- Covers the left rear corner of a robot's skirt. Staff take it off daily, without tools, to draw out a roller and a squeegee.
- Datum: x left from the middle plane, y rearward, z above the floor.
- Opening: from y 113 on the side, round the corner, to x 60 at the back; top at z 172, open at the foot, z 58. Its upright edges lean, and stand at y 111.3 and x 58.3 at the foot.
- Skin to continue: half width 253, rear y 255, corner radius 58 at z 58; 251.5, 253.5 and 58 at z 130; 234, 242 and 112 at z 197, with a smooth bend about z 130.
- Skirt lips lie 3.6 mm under the skin along both upright edges, up to z 118.
- Behind: a 3 mm steel plate, 60 mm wide, from z 140 up, its outer face through (196, 198), facing 45° outward, with an 11.6 mm hole at z 150.
- Splashes, kicks. 2,000 a year.

A door used every day should have no catch to break. The steel plate behind it suggests magnets, but magnets alone let a panel slide. So I divide the work: a spigot in the plate's hole carries and places the door, and two magnets only pull.

The spigot is 11 mm in the 11.6 mm hole. It reaches 6 mm past the plate's outer face, with a tapered tip to find the hole. The magnets, 10 x 3 mm, sit 22 mm to either side in the ends of hollow bosses, so both lie on the 60 mm plate.

The panel is 3.5 mm ABS, which leaves 0.1 mm to the skirt's lips. They stop it rocking about the spigot when kicked. A 2 mm gap at both sides and the top allows for scatter in the mouldings.

It is injection moulded and drawn upward. Bosses and spigot point level toward the plate, square to that, so they need one slide. They are cored out against sink marks on the visible corner, where a 3.5 mm skin allows walls of about 60% of its own thickness, 2.1 mm. Bosses of 14 mm with an 8.5 mm bore would meet the skin with walls of 3.7 mm, and a spigot with a 7 mm bore with 2.75 mm. So the bosses are 12.2 mm outside and bored 9 mm behind the magnet, which rests on the step, and the spigot's bore is 8 mm. All three then meet the skin with walls of 2.1 mm. That leaves the bores a draft of only 0.25°, so their core pins are polished lengthwise.

The model, in CadQuery:

```python
"""Left door."""

import math
import cadquery as cq

WALL, DRAFT = 3, 1
# Rows of the skirt: height, half width, rear, rear corner radius
SKIRT_FOOT, SKIRT_KNEE, SKIRT_TOP = (58, 253, 255, 58), (130, 251.5, 253.5, 58), (197, 234, 242, 112)
KNEE_BLEND = 22
SKIRT_WALL = 3.5
DOOR_Y, DOOR_X, DOOR_TOP, DOOR_GAP = 113, 60, 172, 2
DOOR_SEAT = (196, 198, 150)
DOOR_MAGNETS = (-22, 22)
DOOR_SPIGOT = (11, 6)


def peg(at, way, d, length, draft):
    """A round pin or hole from a point along a direction, narrowing by the draft."""
    end = d / 2 - length * math.tan(math.radians(draft))
    return cq.Workplane(obj=cq.Solid.makeCone(d / 2, end, length, at, way))


def between(low, high, z):
    share = (z - low[0]) / (high[0] - low[0])
    return tuple(a + (b - a) * share for a, b in zip(low, high))


def inset(row, by):
    return (row[0], row[1] - by, row[2] - by, row[3] - by)


def plan(row):
    """The outline of the skirt's left rear quarter at one height."""
    z, half, rear, r = row
    bulge = r * (1 - math.sqrt(0.5))
    return (
        cq.Workplane("XY", origin=(0, 0, z))
        .lineTo(half, 0)
        .lineTo(half, rear - r)
        .threePointArc((half - bulge, rear - bulge), (half - r, rear))
        .lineTo(0, rear)
        .close()
        .val()
    )


def skirt_body(by=0, below=0):
    """The left rear quarter of the skirt's outer body, or the one that lies a wall further in."""
    foot, knee, top = inset(SKIRT_FOOT, by), inset(SKIRT_KNEE, by), inset(SKIRT_TOP, by)
    start, end = knee[0] - KNEE_BLEND, knee[0] + KNEE_BLEND

    # The knee is a parabolic blend between the two straight runs
    steps = 8
    blend = []
    for k in range(steps + 1):
        rise = KNEE_BLEND * k / steps
        blend.append(between(between(foot, knee, start + rise), between(knee, top, knee[0] + rise), start + 2 * rise))

    lower = cq.Solid.makeLoft([plan(between(foot, knee, foot[0] - below)), plan(blend[0])], True)
    bend = cq.Solid.makeLoft([plan(row) for row in blend])
    upper = cq.Solid.makeLoft([plan(blend[-1]), plan(between(knee, top, DOOR_TOP + 3))], True)
    return (
        cq.Workplane(obj=lower)
        .union(cq.Workplane(obj=bend), clean=False, tol=1e-5)
        .union(cq.Workplane(obj=upper), clean=False, tol=1e-5)
    )


def door_room(less=0):
    """What a rear door takes out of the skirt."""
    lean, low = 2, SKIRT_FOOT[0] - 20
    from_side = (
        cq.Workplane("YZ")
        .polyline([(DOOR_Y - lean + less, low), (300, low), (300, DOOR_TOP - less), (DOOR_Y + less, DOOR_TOP - less)])
        .close()
        .extrude(300)
        .edges("|X").edges(">Z").edges("<Y")
        .fillet(8 - less)
    )
    from_rear = (
        cq.Workplane("XZ")
        .polyline([(DOOR_X - lean + less, low), (300, low), (300, DOOR_TOP + 10), (DOOR_X + less, DOOR_TOP + 10)])
        .close()
        .extrude(-300)
    )
    return from_side.intersect(from_rear)


seat = cq.Plane(origin=DOOR_SEAT, xDir=(-1, 1, 0), normal=(1, 1, 0))
out = seat.zDir
inside = skirt_body(SKIRT_WALL, 5)
boss_limit = skirt_body(WALL / 2, 5)
hole_limit = skirt_body(SKIRT_WALL + 0.2, 5)

panel = skirt_body().intersect(door_room(DOOR_GAP), clean=False).cut(inside, clean=False)

# Bosses and spigot meet the skin with walls of 2.1, against sink marks
for u in DOOR_MAGNETS:
    spot = seat.toWorldCoords((u, 0, 0))
    boss = (
        peg(spot, out, 12.2, 60, -DRAFT / 2)
        .intersect(boss_limit, clean=False)
        .cut(peg(spot, out, 9, 60, 0.25).intersect(hole_limit, clean=False), clean=False)
        .cut(cq.Workplane(obj=cq.Solid.makeCylinder(10.1 / 2, 3, spot, out)), clean=False)
    )
    panel = panel.union(boss, clean=False)

root = seat.toWorldCoords((0, 0, -4))
tip = seat.toWorldCoords((0, 0, -DOOR_SPIGOT[1]))
spigot = (
    peg(root, out, DOOR_SPIGOT[0], 64, -0.5)
    .intersect(boss_limit, clean=False)
    .union(peg(root, out * -1, DOOR_SPIGOT[0], DOOR_SPIGOT[1] - 4, 20), clean=False)
    .cut(peg(tip, out, DOOR_SPIGOT[0] - 3, 66, 0.25).intersect(hole_limit, clean=False), clean=False)
)

result = panel.union(spigot, clean=False)
```
